Hatches and tail of an outdoor drone are held by small spring latches, and this is the housing in which the bolt slides. The bolt's body is 10 mm long, 10.6 wide and 5.7 high; its nose, 8 wide and 3.5 high, leaves at the front along the underside, and a thumb knob 6 mm long and 5.6 wide stands up through the top, centred 5.5 mm behind the body's front. The bolt travels 4 mm back against a spring 4 mm in diameter and 15 mm long as fitted, which pushes with up to 6.8 N, and it must stop there. On a hatch, everything goes into a foam pocket 14.2 mm wide and 8.5 deep that runs 28.1 mm back from the latch's front, and whose bottom 1 mm is taken by a floor plate. It sees sun and -10 to 40 °C, and 2,000 are needed a year.

With 2,000 a year and guides inside, this is an injection moulding, and ASA because the top face lies in the sun. The box is 28 x 14 x 7.5 mm and open underneath, so bolt and spring drop in before the floor closes it, and one core forms the whole inside. Walls of 1.5 mm leave a room 25 mm long, which is bolt plus spring, and 11 mm wide, which gives the bolt 0.2 mm each side.

Two ribs do two jobs. They stand 4.6 mm apart, so the spring cannot buckle sideways, and their front ends lie 4 mm behind the resting bolt and stop it. The slot in the top is 11 mm long: 6 for the knob, 4 for its travel and 1 to spare. The mouth at the front is 8.4 x 3.8 mm and runs out at the bottom edge, so it needs no slide in the mould.

CAD program (build123d, mm):

```python
"""Latch case."""

import math
from build123d import *

DRAFT = 1  # degrees, on moulded walls
LATCH = (28, 14, 7.5)
LATCH_WALL = 1.5
LATCH_THROW = 4
BOLT_LENGTH = 10
SPRING_D = 4
BOLT_NOSE = (8, 3.5)
MOUTH_TOP = BOLT_NOSE[1] + 0.3 - LATCH[2]


def box(x0, x1, y0, y1):
    return [(x0, y0), (x1, y0), (x1, y1), (x0, y1)]


def centred(length, width, x=0, y=0):
    return box(x - length / 2, x + length / 2, y - width / 2, y + width / 2)


def inset(points, d):
    """The polygon with each side moved inward by d."""
    pairs = list(zip(points, points[1:] + points[:1]))
    hand = math.copysign(1, sum(a[0] * b[1] - b[0] * a[1] for a, b in pairs))
    inward = [Vector(a[1] - b[1], b[0] - a[0]).normalized() * hand for a, b in pairs]
    moves = [(m + n) * (d / (1 + m.dot(n))) for m, n in zip(inward[-1:] + inward, inward)]
    return [(u + move.X, v + move.Y) for (u, v), move in zip(points, moves)]


def rim(points, r=0, curve=0):
    """A closed wire with corners of radius r, or with a spline through its first points."""
    if curve:
        rest = points[curve - 1:] + points[:1]
        return Wire([Edge.make_spline([Vector(p) for p in points[:curve]]), *(Edge.make_line(a, b) for a, b in zip(rest, rest[1:]))])
    wire = Wire.make_polygon(points)
    return Face(wire).fillet_2d(r, wire.vertices()).outer_wire() if r else wire


def drafted(points, heights, widest, draft=DRAFT, r=0, plane=Plane.XY):
    """A prism through the given heights whose walls lean in from the height `widest`; a negative draft leans them out."""
    slope = math.tan(math.radians(draft))
    return Solid.make_loft([plane.offset(h) * rim(inset(points, slope * abs(h - widest)), r) for h in heights], ruled=True)


def latch_mouth():
    return drafted(centred(4, BOLT_NOSE[0] + 0.4, -1), (-LATCH[2] - 1, MOUTH_TOP), MOUTH_TOP, -DRAFT)


length, width, height = LATCH
inside = box(-length + LATCH_WALL, -LATCH_WALL, -width / 2 + LATCH_WALL, width / 2 - LATCH_WALL)
stop = -LATCH_WALL - BOLT_LENGTH - LATCH_THROW
with BuildPart() as case:
    add(drafted(box(-length, 0, -width / 2, width / 2), (-height, 0), -height, r=1.5))
    add(drafted(inside, (-height - 1, -LATCH_WALL), -LATCH_WALL, -DRAFT), mode=Mode.SUBTRACT)
    for side in (1, -1):  # guide the spring and stop the bolt
        add(drafted(box(-length + 1, stop, side * (SPRING_D / 2 + 0.3), side * (SPRING_D / 2 + 1.5)), (-height, -1), -1, 0.6))
    add(latch_mouth(), mode=Mode.SUBTRACT)
    with BuildSketch(Plane.XY.offset(-LATCH_WALL)):
        with Locations((-7 - LATCH_THROW / 2, 0)):
            RectangleRounded(6 + LATCH_THROW + 1, 6, 0.8)
    extrude(amount=LATCH_WALL, mode=Mode.SUBTRACT)

result = case.part
```
